Five of these go into each station, 300 a year. They close the ends of hand slides and hold the guide rods and the lead screw's bearing.

Datum: back face and centre line of the slide's base, mm.
- Base: 64 wide, 20 high, with an open channel 35 wide above a 6 mm floor. M5 threads in its end at ±23, height 10. Whatever the base stands on may continue under this part.
- Rods: 8 h6 at ±21, height 35, reaching 8 past the base's end. The carriage fixes their pitch, and they must not be forced.
- Screw: height 35, in a ball bearing 16 x 5, pressed outward by a collar. At one end of the slide it passes through, 8 across.
- Dial: scale 27.5 across, 0.5 off the outer face. It is read from above, also on a slide mounted upside down.
- Carriage: its top is at height 49. The plate fixed on it overhangs, and may pass over this part at the end of the travel.

Worst load on one rod: 650 N, up or down.

The rods decide the shape. If both sat in tight round holes, any error in pitch would bind the carriage. One seat is therefore reamed 8.01 mm and the other is a slot 0.6 mm longer, so the rods take the carriage's pitch before an M3 set screw grips each from above. The full 650 N on the round seat, 8 mm across and 8 mm long, is about 10 MPa. In the slot the rod bears on a flat, along a line: about 600 MPa by Hertz, while 6061-T6 begins to yield under such a line at about 490 MPa. A dent 0.1 mm wide would carry the load at three times the yield strength, 830 MPa, and is only 0.0003 mm deep, so the slot holds too. That is for a load downward. Upward, the rod bears on its set screw, and 650 N on 8 mm of M3 thread is under 20 MPa in shear.

Seats 8.5 mm deep fit a plate 12 mm thick. The bearing sits in a 5 mm pocket open to the inside, against a lip with a 13 mm hole, so the collar's push seats it.

A tongue 34.9 mm wide enters the base's channel and places the plate; two sunk M5 screws hold it. The lower edge stands 0.3 mm above the base's back, clear of whatever runs on below.

There are two index lines, one in the plate's top edge and one on its outer face below the dial, so one shows on top either way up. Milled from 6061-T6, anodised black with the rod seats and the bearing's pocket masked: a coat of 0.01 mm narrows a bore by as much, which is all the play that a full-size rod has.

The model, in build123d:

```python
"""End plate."""

from build123d import *

CLEAR = {3: 3.4, 4: 4.5, 5: 5.5, 6: 6.6, 8: 9.0}
HEAD_ROOM = {3: 6.5, 4: 8.0, 5: 9.5}  # counterbores for ISO 4762
LEAD = 0.4  # lead-in of bores
SLIDE_W, BASE_H, CHANNEL = 64, 20, (35, 14)
END_T = 12
END_H = 48
END_CHAMFER = 3
END_SCREW = (23, 10)
END_TONGUE, TONGUE_PLAY, TONGUE_LEAD, END_CLEAR = (2, 10), 0.05, 0.5, 0.3  # the tongue seats in the base's channel, and the plate stands clear of what is under the base
AXIS_H = 35
ROD_Y = 21
ROD_IN = 8
ROD_SEAT = 8.01
ROD_DEEP, ROD_FLOAT = ROD_IN + 0.5, 0.6  # one seat of each plate is a slot, in which the rod takes the carriage's pitch before a set screw holds it
SMALL_BEARING_D, SMALL_BEARING_W, SMALL_BEARING_LIP = 16, 5, 13  # 688 at the dial, 625 at the tail
SMALL_BEARING_SEAT = SMALL_BEARING_D - 0.01  # N7
TICK_D, TICK_DEEP, TICK_L = 1, 0.25, (2.5, 4)
INDEX_Z, INDEX_LINE = END_H + TICK_D / 2 - TICK_DEEP, (12, 20)
DOWN = (Align.CENTER, Align.CENTER, Align.MAX)
PX = (1, 0, 0)
NX = (-1, 0, 0)
PY = (0, 1, 0)
PZ = (0, 0, 1)


def facing(at, way, x=None):
    """A place whose z points along way."""
    return Location(Plane(origin=at, z_dir=way, x_dir=x or (PY if abs(way[0]) > 0.99 else PX if not way[0] else PZ)))


def on(way, *points):
    """Places on a face that looks along way."""
    return Locations(*[facing(p, way) for p in points])


def pair(span, at=0):
    return [at - span / 2, at + span / 2]


def block(x, y, z, mode=Mode.ADD):
    with Locations((sum(x) / 2, sum(y) / 2, sum(z) / 2)):
        Box(abs(x[1] - x[0]), abs(y[1] - y[0]), abs(z[1] - z[0]), mode=mode)


def drill(d, depth, lead=0):
    Cylinder(d / 2, depth, align=DOWN, mode=Mode.SUBTRACT)
    if lead:
        Cone(d / 2, d / 2 + lead, lead, align=DOWN, mode=Mode.SUBTRACT)


def ream(d, depth, lead=LEAD):
    """A blind reamed hole, with the drilled hole below it."""
    drill(d, depth, lead)
    drill(d - 0.2, depth + 0.8)


def blind_slot(length, width, depth, lead):
    """Along x, with a lead-in."""
    run, side = length - width, [(width / 2, -depth), (width / 2, -lead), (width / 2 + lead, 0)]
    with Locations(*[(x, 0) for x in pair(run)]):
        drill(width, depth, lead)
    section = Face(Wire.make_polygon([(-run / 2, y, z) for y, z in side] + [(-run / 2, -y, z) for y, z in side[::-1]]))
    add(Solid.extrude(section, (run, 0, 0)), mode=Mode.SUBTRACT)


def counterbore(size, deep, depth):
    drill(HEAD_ROOM[size], deep)
    drill(CLEAR[size], depth)


FLOOR_T = BASE_H - CHANNEL[1]

with BuildPart() as plate:
    block((0, END_T), pair(SLIDE_W), (END_CLEAR, END_H))
    chamfer(plate.edges().filter_by(Axis.X).group_by(Axis.Z)[-1], END_CHAMFER)
    block((-END_TONGUE[0], 0), pair(CHANNEL[0] - 2 * TONGUE_PLAY), (FLOOR_T, FLOOR_T + END_TONGUE[1]))
    chamfer(plate.edges().group_by(Axis.X)[0], TONGUE_LEAD)
    with on(NX, (0, 0, AXIS_H)):
        drill(SMALL_BEARING_SEAT, SMALL_BEARING_W, LEAD)
        drill(SMALL_BEARING_LIP, END_T)
    with on(NX, (0, -ROD_Y, AXIS_H)):
        ream(ROD_SEAT, ROD_DEEP)
    with on(NX, (0, ROD_Y, AXIS_H)):
        blind_slot(ROD_SEAT + ROD_FLOAT, ROD_SEAT, ROD_DEEP, LEAD)
    with on(PZ, *[(ROD_IN / 2, y, END_H) for y in pair(2 * ROD_Y)]):
        drill(3, END_H - AXIS_H)  # for the rods' set screws
    with on(PX, *[(END_T, y, END_SCREW[1]) for y in pair(2 * END_SCREW[0])]):
        counterbore(5, 5.5, END_T)
    with on(PX, (END_T, 0, INDEX_Z)):
        drill(TICK_D, TICK_L[1])  # the line that the dial is read against
    with BuildSketch(Plane.YZ.offset(END_T)):  # a second one, for a slide mounted upside down
        with Locations((0, sum(INDEX_LINE) / 2)):
            SlotCenterToCenter(INDEX_LINE[1] - INDEX_LINE[0], TICK_D, rotation=90)
    extrude(amount=-TICK_DEEP, mode=Mode.SUBTRACT)

result = plate.part
```
